A 25 kHz transformer leaks a magnetic field that heats nearby steel. Design a screen that keeps it out of the roof above and the mains filter behind. The datum is the chassis surface under the transformer's middle.

- Coils: axes 33 mm left and right; radius 34 mm left, 22.5 mm right.
- Clamp bar: top 137 mm up. Its nuts, on 10 mm washers, stand 74 mm left and right and rise higher.
- Steel roof rib: 148 mm up.
- Mains filter: can 52 x 40 mm, centred 25 mm right and 57 mm rearward. M4 nuts in the earthed chassis lie 32 mm to either side of that centre.
- Mains cable: 6 mm thick, 22 mm right of the middle. It climbs on the filter's side and runs forward over the top. It needs ties 90 mm up, and on top at 21.5 mm rearward and 38.5 mm forward.

The screen must be earthed. Vans give shocks of 5 g; rooms reach 50 °C. Build 400 a year.

A good conductor turns the field back by its eddy currents. In aluminium 5052 these run about √(4.9e-8 / (π x 25,000 x 4πe-7)) = 0.7 mm deep, so 1.5 mm sheet is twice that. Laser and brake make it in one piece.

The foot lies under the mains filter and shares its two screws, which also earth the screen. The wall's front face stands 33 mm behind the transformer's middle, which leaves 2.5 mm to the filter for the bend. The left coil reaches 34 mm, so the wall is only 80 mm wide and ends beside that coil, 3.6 mm clear.

The canopy's underside is 138.5 mm up, 1.5 mm over the clamp bar. The cable on top reaches 146 mm, under the rib at 148 mm. At 130 mm wide, the canopy passes between the nuts' washers with 4 mm on each side. Its front edge turns down 10 mm, so the cable runs over a round bend and not a cut edge. Paired slots take the ties.

The part in FreeCAD (millimetres):

```python
"""Transformer shield. Its wall lies on z = 0 and faces the transformer; y rises from the chassis.

The origin lies on the chassis, 25 to the right of the transformer's middle (x = 0 is the mains filter's middle) and 34.5 behind it.
SHIELD_Y, TRANSFORMER_AT and FILTER_AT are measured from the cabinet's middle.
"""

import FreeCAD as App
import Part
from FreeCAD import Vector

SHEET = 1.5
BEND_R = 1.5
BEND_OUT = BEND_R + SHEET
RELIEF = SHEET  # the canopy widens twice this far past its bend
CLEAR = {3: 3.4, 4: 4.5, 5: 5.5}
TRANSFORMER_AT = (50, 85)
FILTER_AT = (75, 142)
TIE_SLOT, TIE_BRIDGE = (7, 2.5), 9
FILTER_SCREWS = 64
LEG_L = 38
YOKE_H = 22
CRADLE = (168, 60, 12)
CRADLE_POCKET = 4
BAR_T = 8
CUSHION_T = 1
CORE_Z = CRADLE[2] - CRADLE_POCKET
CORE_TOP = CORE_Z + 2 * (YOKE_H + LEG_L)
BAR_Z = CORE_TOP + CUSHION_T
SHIELD_Y, SHIELD_H, SHIELD_W, SHIELD_FOOT = 118, BAR_Z + BAR_T + 1.5, 80, 39  # the wall's front face, the canopy's underside over the chassis; the foot carries the mains filter
SHIELD_TIE, CANOPY_TIES = (-3, 90), (13, 73)  # for the mains feed: on the wall, and so far ahead of it
CANOPY_W, CANOPY_D, CANOPY_LIP = 130, 84, 10


def pair(across, middle=(0, 0)):
    return [(middle[0] + i * across / 2, middle[1]) for i in (-1, 1)]


def flange(centre, width, angle, length):
    """A square bend round centre and its leg. The leg points along -y, turned about x by angle."""
    root = Part.Face(Part.makePolygon([
        Vector(-width / 2, BEND_R, 0),
        Vector(width / 2, BEND_R, 0),
        Vector(width / 2, BEND_OUT, 0),
        Vector(-width / 2, BEND_OUT, 0),
        Vector(-width / 2, BEND_R, 0),
    ]))
    bend = root.revolve(Vector(0, 0, 0), Vector(1, 0, 0), 90)
    leg = Part.makeBox(width, length, SHEET, Vector(-width / 2, -length, BEND_R))
    piece = bend.fuse(leg)
    return piece.rotated(Vector(0, 0, 0), Vector(1, 0, 0), angle).translated(centre)


def tie_slot():
    """The cutter for a cable tie's slot, upright on z = 0 and long in y."""
    length, width = TIE_SLOT
    r = width / 2
    s = length / 2 - r
    outline = Part.Wire([
        Part.LineSegment(Vector(r, -s, 0), Vector(r, s, 0)).toShape(),
        Part.Arc(Vector(r, s, 0), Vector(0, s + r, 0), Vector(-r, s, 0)).toShape(),
        Part.LineSegment(Vector(-r, s, 0), Vector(-r, -s, 0)).toShape(),
        Part.Arc(Vector(-r, -s, 0), Vector(0, -s - r, 0), Vector(r, -s, 0)).toShape(),
    ])
    return Part.Face(outline).extrude(Vector(0, 0, SHEET))


top, reach, offset = SHIELD_H - BEND_R, CANOPY_D - BEND_R - BEND_OUT, TRANSFORMER_AT[0] - FILTER_AT[0]
front = BEND_OUT + reach

wall = Part.makeBox(SHIELD_W, top - BEND_OUT, SHEET, Vector(-SHIELD_W / 2, BEND_OUT, 0))
foot = flange(Vector(0, BEND_OUT, -BEND_R), SHIELD_W, 90, SHIELD_FOOT - BEND_OUT)
neck = flange(Vector(0, top, BEND_OUT), SHIELD_W, -90, reach)
canopy = Part.makeBox(CANOPY_W, SHEET, reach - 2 * RELIEF,
                      Vector(offset - CANOPY_W / 2, SHIELD_H, BEND_OUT + 2 * RELIEF))
lip = flange(Vector(offset, SHIELD_H + SHEET - BEND_OUT, front), CANOPY_W, 0, CANOPY_LIP - BEND_OUT)  # the mains feed runs over its bend
shield = wall.multiFuse([foot, neck, canopy, lip]).removeSplitter()

cutters = [tie_slot().translated(Vector(x, y, 0)) for x, y in pair(TIE_BRIDGE, SHIELD_TIE)]
upright = tie_slot().rotated(Vector(0, 0, 0), Vector(1, 0, 0), 90)
for tie_z in CANOPY_TIES:
    for x, z in pair(TIE_BRIDGE, (SHIELD_TIE[0], tie_z)):
        cutters.append(upright.translated(Vector(x, SHIELD_H + SHEET, z)))
for x, z in pair(FILTER_SCREWS, (0, SHIELD_Y + SHEET - FILTER_AT[1])):
    cutters.append(Part.makeCylinder(CLEAR[4] / 2, SHEET, Vector(x, 0, z), Vector(0, 1, 0)))

result = shield.cut(cutters)
Part.show(result)
```
